The main oil filter of our compressor package is opened from above to change its element. Design its lid; we build 60 packages a year.

The lid lies on a flange ring of 290 mm, whose upper face is the datum. The ring has eight M16 threads on a 248 mm circle, set evenly either side of the centre lines. It also holds the O-ring, whose groove reaches out to 212 mm.

The filter element ends 2 mm below the datum. Its bore is 70 mm, and oil enters inside it. The lid must centre this end and seal the bore with an O-ring of 65 × 2.5 mm. A vent cock with a G1/4 thread, 12 mm long, goes on top, to let air out of the element's inside.

Working pressure may reach 20.7 bar. One fitter should be able to lift the lid.

Pressure inside the O-ring lifts the lid with 35,300 mm² × 2.07 MPa = 73 kN, or 9 kN on each M16 bolt. A flat disc of 25 mm is enough. Even if pressure reached the bolt circle, it would see 1.24 × 2.07 × 124² / 25² = 63 MPa. At 13 kg one fitter can still lift it.

It is turned from a forged P355 disc. Its sealing face is flat, because the O-ring's groove is in the ring below. The eight 17.5 mm holes are drilled in a jig.

A spigot of 69.8 mm reaches 16 mm down, so 14 mm of it enters the element. Its groove sits 8 mm below the lid's face, well inside the bore, and squeezes the O-ring by a fifth.

The vent runs down the middle: a G1/4 thread, then a 6 mm hole through the spigot. There the lid is 41 mm thick; 23 mm remain under the thread.

The model, in build123d:

```python
"""Filter lid."""

import math
from collections import namedtuple
from build123d import *

Z = Vector(0, 0, 1)
ORIGIN = Vector(0, 0, 0)
CUT = Mode.SUBTRACT
Size = namedtuple("Size", "d wall reach band grip pitch", defaults=(0, 0, 0, 0))
DN8, DN15, DN20 = Size(13.7, 3, 21, 21, 10, 1.411), Size(21.3, 3.7, 28, 30, 13, 1.814), Size(26.9, 4, 33, 37, 14, 1.814)
G14 = Size(13.16, 0, grip=12, pitch=1.337)
NPT_CORES = {DN8.d: 11.9, DN15.d: 18.9, DN20.d: 24.5}  # the least that the taps enter; ports are tapped parallel and take sealant
Ring = namedtuple("Ring", "bore cord")
GROOVE_DEPTH = 0.8
GROOVE_WIDTH = 1.36
ELEMENT_RING = Ring(65, 2.5)
PISTON_RING_AT = 8
FILTER_LID_D = 290
FILTER_BOLT_R = 124
FILTER_LID_T = 25
FILTER_ELEMENT = (155, 70, 600)
FILTER_SPIGOT_L = 16


def polar(r, angle):
    return r * math.cos(math.radians(angle)), r * math.sin(math.radians(angle))


def ring(r, count, start=None):
    """A bolt circle; it straddles the centre lines unless a start angle is given."""
    return [polar(r, (180 / count if start is None else start) + 360 * k / count) for k in range(count)]


def on_z(points, z, y=0):
    return [Vector(u, y + v, z) for u, v in points]


def holes(d, points, way, depth, mode=CUT):
    add([Solid.make_cylinder(d / 2, depth, Plane(p, z_dir=way)) for p in points], mode=mode)


class Drilling(namedtuple("Drilling", "d places way depth pitch reamed", defaults=(0, False))):
    """Like holes; with a pitch they are tapped to their depth, and drilled deeper at the core size."""

    @property
    def core(self):
        return NPT_CORES.get(self.d) or round(self.d - self.pitch, 1)

    @property
    def core_depth(self):
        return self.depth + math.ceil(2 * self.pitch)


def ported(thread, mouths, way, d, depth):
    """A tapped port with the drilling behind it."""
    return Drilling(thread.d, mouths, way, thread.grip + 3, thread.pitch), Drilling(d, mouths, way, depth)


def drill(*table):
    for row in table:
        holes(row.d, row.places, row.way, row.depth)
        if row.pitch:
            holes(row.core, row.places, row.way, row.core_depth)


def outline(points):
    """A polygon; a corner with a third number is rounded to that radius."""
    turn = sum(a[0] * b[1] - b[0] * a[1] for a, b in zip(points, [*points[1:], points[0]]))
    with BuildSketch() as shape:
        Polygon(*[p[:2] for p in points][:: 1 if turn > 0 else -1], align=None)
        for u, v, r in (p for p in points if len(p) == 3):
            fillet(shape.vertices().sort_by_distance((u, v, 0))[0], r)
    return shape.sketch


def turned(profile, way=Z, centre=ORIGIN, mode=Mode.ADD):
    """Revolves a profile of radius and height about way."""
    frame = Plane(centre, z_dir=way)
    section = Plane(centre, x_dir=frame.x_dir, z_dir=-frame.y_dir) * (outline(profile) if isinstance(profile, list) else profile)
    revolve(section.faces(), Axis(centre, way), mode=mode)


def grooved(r, starts, width, depth):
    """Corners of grooves in a rising profile; a negative depth goes outward from a bore."""
    return [p for z in starts for p in ((r, z), (r - depth, z), (r - depth, z + width), (r, z + width))]


def ring_groove(seal, r, middle):
    """Corners of the groove of an O-ring on a spigot."""
    width = GROOVE_WIDTH * seal.cord
    return grooved(r, [middle - width / 2], width, r - seal.bore / 2 - (1 - GROOVE_DEPTH) * seal.cord)


def element_spigot():
    """It centres and seals an end of the element."""
    r = FILTER_ELEMENT[1] / 2 - 0.1
    return [(r, 0), *ring_groove(ELEMENT_RING, r, PISTON_RING_AT), (r, FILTER_SPIGOT_L - 3), (r - 1.5, FILTER_SPIGOT_L)]


def filter_lid_holes():
    return [Drilling(17.5, on_z(ring(FILTER_BOLT_R, 8), FILTER_LID_T), -Z, FILTER_LID_T), *ported(G14, [Z * FILTER_LID_T], -Z, 6, FILTER_LID_T + FILTER_SPIGOT_L)]


with BuildPart() as lid:
    r, t = FILTER_LID_D / 2, FILTER_LID_T
    turned([(0, -FILTER_SPIGOT_L), *((u, -z) for u, z in element_spigot()[::-1]), (r - 1.5, 0), (r, 1.5), (r, t - 1.5), (r - 1.5, t), (0, t)])
    drill(*filter_lid_holes())

result = lid.part
```
